Loose small parts are shaken flat in this tray, lit from below for a camera and picked by a suction cup. Its neighbour underneath is a shaking frame, 181 × 124 × 6 mm, with a cross-shaped light window, 165 × 108 mm overall, and, from the centre, M3 threads at (±85.5, ±57); above, the robot's platform stays 29 mm over the cup's lip and must pass over the rim while the tray lifts 2 mm. It should offer at least 150 × 100 mm for parts and weigh no more than 350 g, since the shaker is tuned to its mass, and the yearly need is 200.

The floor must pass light and bear constant rubbing by parts. Natural acetal does both, is light and mills well.

The tray has the frame's outline, 181 × 124 mm, and is 30 mm high. The pocket is 25 mm deep, so the platform clears the rim by 4 mm at rest and 2 mm at full lift. A 5 mm floor remains. Walls of 7 mm leave 167 × 110 mm inside. The volume of about 215 cm³ gives 215 × 1.41 = 303 g.

Four M3 × 30 screws go down through the corners, with heads sunk 5 mm, and enter the frame by 5 mm. The pocket's corners have a 10.5 mm radius, which leaves about 4 mm between pocket and counterbore. A square corner would let the counterbore break into the pocket.

The model, in CadQuery:

```python
"""Tray."""

import cadquery as cq

CLEAR = {2: 2.4, 2.5: 2.9, 3: 3.4, 4: 4.5, 5: 5.5, 6: 6.6, 8: 9}
COUNTERBORE = {2: (4.3, 2.2), 2.5: (5, 2.7), 3: (6, 3.2), 5: (9.5, 5.5), 6: (11, 6.5), 8: (14, 8.5)}  # diameter, depth, for ISO 4762
SIDES = (1, -1)


def pairs(x, *ys):
    return [(side * x, y) for y in ys for side in SIDES]


CARRIER, TRAY_CORNER = (181, 124, 6), 4
TRAY_H, TRAY_WALL, TRAY_DEPTH, TRAY_POCKET_R = 30, 7, 25, 10.5
TRAY_SCREWS, TRAY_SINK = pairs(85.5, -57, 57), 5


def plate(size, corner, height):
    return cq.Workplane("XY").rect(size[0], size[1]).extrude(height).edges("|Z").fillet(corner)


def tray_pocket():
    size = [v - 2 * TRAY_WALL for v in CARRIER[:2]]
    return plate(size, TRAY_POCKET_R, TRAY_DEPTH).translate((0, 0, TRAY_H - TRAY_DEPTH))


tray = (
    plate(CARRIER, TRAY_CORNER, TRAY_H)
    .cut(tray_pocket())
    .copyWorkplane(cq.Workplane("XY", origin=(0, 0, TRAY_H)))
    .pushPoints(TRAY_SCREWS)
    .cboreHole(CLEAR[3], COUNTERBORE[3][0], TRAY_SINK)
)

result = tray
```
